Two of these arms, one above the other, hold a zoom lens out in front of a vertical slide. Datum: the lens axis, with y toward the slide.

- Lens: 35 mm diameter. It must come out to the front, so a separate cap, 60 mm wide, closes over its front half with M4 screws at x ±24.
- Slide: a groove 60.2 mm wide, its floor at y 147. Both arms, 85 mm apart in height, lie against the same wall of it. M5 screws come through the slide from behind, at x ±18 and half the arm's height.
- The lower arm also carries, on its underside, a motor plate with M3 screws at (24, 52) and (24, 112), and a sensor with M3 screws at (±9.5, 45).
- Lens, camera and light weigh about 1 kg together.
- The lens must stay parallel to the slide's travel, and every gram has to be lifted.
- 400 a year, one drawing for both places.

The lens's direction depends on three faces, its half-round seat, the root's end on the groove's floor and the root's flank on the groove's wall, so I mill all three in one set-up. The groove leaves 0.2 mm of play, so both arms are pushed against the same wall before their screws are tightened; on opposite walls they would tilt the lens by 0.2/85, about 2.4 mrad. The arm is 60 mm wide, 20 mm thick and reaches from 0.5 mm behind the axis to the groove's floor. With the same 0.5 mm on the cap, a 1 mm slit remains to be squeezed.

To save weight I cut a 36 x 64 mm window, which removes about a quarter of the metal. The two side bars left are 12 mm wide, and the motor plate's outer M3 thread sits in the middle of one. With 5 N on each arm these bars sag 5 x 147³/(3 x 69,000 x 16,000), about 5 µm, and that stays constant over the travel.

Two M5 threads, 16 mm deep, take the screws from the slide. Both arms get the M3 holes, so either fits either place. 6061 flat bar is light and quick to cut at 400 a year.

CAD program (CadQuery, mm):

```python
"""Lens clamp."""

import cadquery as cq

SIDES = (-1, 1)
PITCH = {2.5: 0.45, 3: 0.5, 4: 0.7, 5: 0.8, 6: 1, 8: 1.25, 10: 1.5, 12: 1.75, 16: 2}
NOSE_Y = 223
GUIDE_H = 28
DATUM = 2  # height of the shoulders that the guide rails and this arm lie against
SENSOR_HOLES = 19
LANE_H = GUIDE_H - DATUM
Z_BASE_T = 38
Z_RIB_Y = NOSE_Y - Z_BASE_T
SLIDE_BACK = Z_RIB_Y - LANE_H
SLIDE_T = 14
SLIDE_FRONT = SLIDE_BACK - SLIDE_T
LENS_D = 35
CLAMP_W = 60
CLAMP_T = 20
CLAMP_SLIT = 1
CLAMP_SCREW_X = 24
CLAMP_ROOT_X = 18
CLAMP_WINDOW = (36, 64)
CLAMP_WINDOW_Y = 88
ZOOM_PLATE_SCREWS = [(24, 52), (24, 112)]
ZOOM_FLAG_R = 45


def tapped(body, face, points, size, depth):
    """Blind threads, drilled three pitches deeper than they are tapped."""
    return (
        body.copyWorkplane(face)
        .pushPoints(points)
        .hole(size, depth)
        .copyWorkplane(face)
        .pushPoints(points)
        .hole(size - PITCH[size], depth + 3 * PITCH[size])
    )


lens = cq.Workplane("XY").circle(LENS_D / 2).extrude(CLAMP_T)
window = (
    cq.Workplane("XY", origin=(0, CLAMP_WINDOW_Y, 0))
    .rect(*CLAMP_WINDOW)
    .extrude(CLAMP_T)
    .edges("|Z")
    .fillet(10)
)
clamp = (
    cq.Workplane("XY", origin=(0, CLAMP_SLIT / 2, 0))
    .box(CLAMP_W, SLIDE_FRONT + DATUM - CLAMP_SLIT / 2, CLAMP_T, centered=(True, False, False))
    .cut(lens)
    .cut(window)
)

front = cq.Workplane("XZ", origin=(0, CLAMP_SLIT / 2, CLAMP_T / 2))
clamp = tapped(clamp, front, [(s * CLAMP_SCREW_X, 0) for s in SIDES], 4, 10)

# local x runs along Z and local y along X
back = cq.Workplane("ZX", origin=(0, SLIDE_FRONT + DATUM, CLAMP_T / 2))
clamp = tapped(clamp, back, [(0, s * CLAMP_ROOT_X) for s in SIDES], 5, 16)

# local x runs along Y and local y along X
underside = cq.Workplane("YX")
clamp = tapped(
    clamp,
    underside,
    [(y, x) for x, y in ZOOM_PLATE_SCREWS] + [(ZOOM_FLAG_R, s * SENSOR_HOLES / 2) for s in SIDES],
    3,
    8,
)

result = clamp
```
